The ROV lifts looped props on a fixed pointed-out bar ahead of its frame. Two flat bars, already designed, reach forward from the frame and lie on top of it.

Use the first screw as datum and measure along the prong. All screws are M4 and stand upright: one through the arm at 0, two through the brace at 123.9 and 141.9 mm, all on one straight line. Behind the datum there are 15 mm of room. The tip has to reach at least 250 mm, and below and beyond the bars the space is free.

It carries 0.5 kg, 5 N, at the tip; a bump against the pool's wall may bring 30 N. Divers meet the tip, so it must not cut them. Pool water. One per year.

A loop needs a long, straight bar that doesn't droop, and the flat bars need a flat face to clamp on. An angle gives both: one leg lies under the bars, and the other hangs down as a rib. I saw it from 25.4 x 25.4 x 3.2 mm aluminium 6061-T6.

It is 280 mm long. With 9.5 mm behind the first screw, the tip reaches 270.5 mm, which leaves 128.7 mm free beyond the last screw. A bump of 30 N bends that section with 3.9 N m. An angle bends askew, so that is up to about 12 MPa at the drilled section, in the worst direction; the prop itself gives under 2 MPa.

Three 4.5 mm holes lie 16 mm from the heel, so a nut and washer clear the hanging leg. That leg has no holes. The piece is tumbled after drilling, which takes the burrs off. Tumbling alone would leave the square corners of both legs pointed at the tip, where they could cut a diver. So before tumbling I file the free corner of each leg there to 8 mm radius, and the tip's edges and the legs' long free edges to 1 mm. The heel is filed to 3 mm along its whole length, since a sharp one would run out in a point at the tip.

The model, in OpenSCAD:

```openscad
// Prong, drawn upside down: the leg that hangs in use points to +Z.
//
// X = 0 is the middle of its length; the first screw is at x = 130.5 and the tip at x = -140.

$fn = 96;

leg = 25.4;  // 1 x 1 x 1/8 inch angle
wall = 3.2;
pitch = 25.4;  // of the frame's holes; it places the arm and the brace
gauge = 16;  // from an angle's heel to its row of holes
screw_hole = 4.5;
arm_y = 1.5 * pitch;
brace_y = -1.5 * pitch;
bar_end = 9.5;
prong_toe = 35;
prong_length = 280;
tip_r = 8;  // free corner of each leg at the tip, which divers meet
heel_r = 3;  // all along, so that the heel doesn't end in a point
edge_r = 1;
prong_screws = 18;
prong_cross = (arm_y - brace_y) / sin(prong_toe);
prong_stations = [0, prong_cross - prong_screws / 2, prong_cross + prong_screws / 2];
eps = 1;

function arc(x, y, r, from, to, steps = 24) =
    [for (i = [0:steps]) let (a = from + (to - from) * i / steps) [x + r * cos(a), y + r * sin(a)]];

// Disc with rounded rims; it sweeps out the outline of a leg
module tip_disc() {
    rotate_extrude()
        polygon(concat(
            [[0, 0]],
            arc(tip_r - edge_r, edge_r, edge_r, -90, 0),
            arc(tip_r - edge_r, wall - edge_r, edge_r, 0, 90),
            [[0, wall]]
        ));
}

// One leg, flat on XY, rounded at the tip and along its free side
module flat_leg() {
    start = heel_r / 4;  // within the heel, where the legs overlap
    intersection() {
        hull()
            for (x = [-prong_length / 2 + tip_r, prong_length / 2], y = [0, leg - tip_r])
                translate([x, y, 0])
                    tip_disc();
        translate([-prong_length / 2 - eps, start, -eps])
            cube([prong_length + eps, leg - start + eps, wall + 2 * eps]);
    }
}

// What the heel's fillet takes away, with the rounded edge around the tip
module heel_cutter() {
    difference() {
        translate([-prong_length / 2 - eps, -eps, -eps])
            cube([prong_length + 2 * eps, heel_r + eps, heel_r + eps]);
        translate([-prong_length / 2, heel_r, heel_r])
            rotate([0, 90, 0])
                rotate_extrude()
                    polygon(concat(
                        [[0, -2 * eps], [heel_r - edge_r, -2 * eps]],
                        arc(heel_r - edge_r, edge_r, edge_r, -90, 0),
                        [[heel_r, prong_length + 2 * eps], [0, prong_length + 2 * eps]]
                    ));
    }
}

difference() {
    union() {
        flat_leg();
        mirror([0, 1, -1])
            flat_leg();
    }
    heel_cutter();
    for (s = prong_stations)
        translate([prong_length / 2 - bar_end - s, gauge, -eps])
            cylinder(d = screw_hole, h = wall + 2 * eps);
}
```
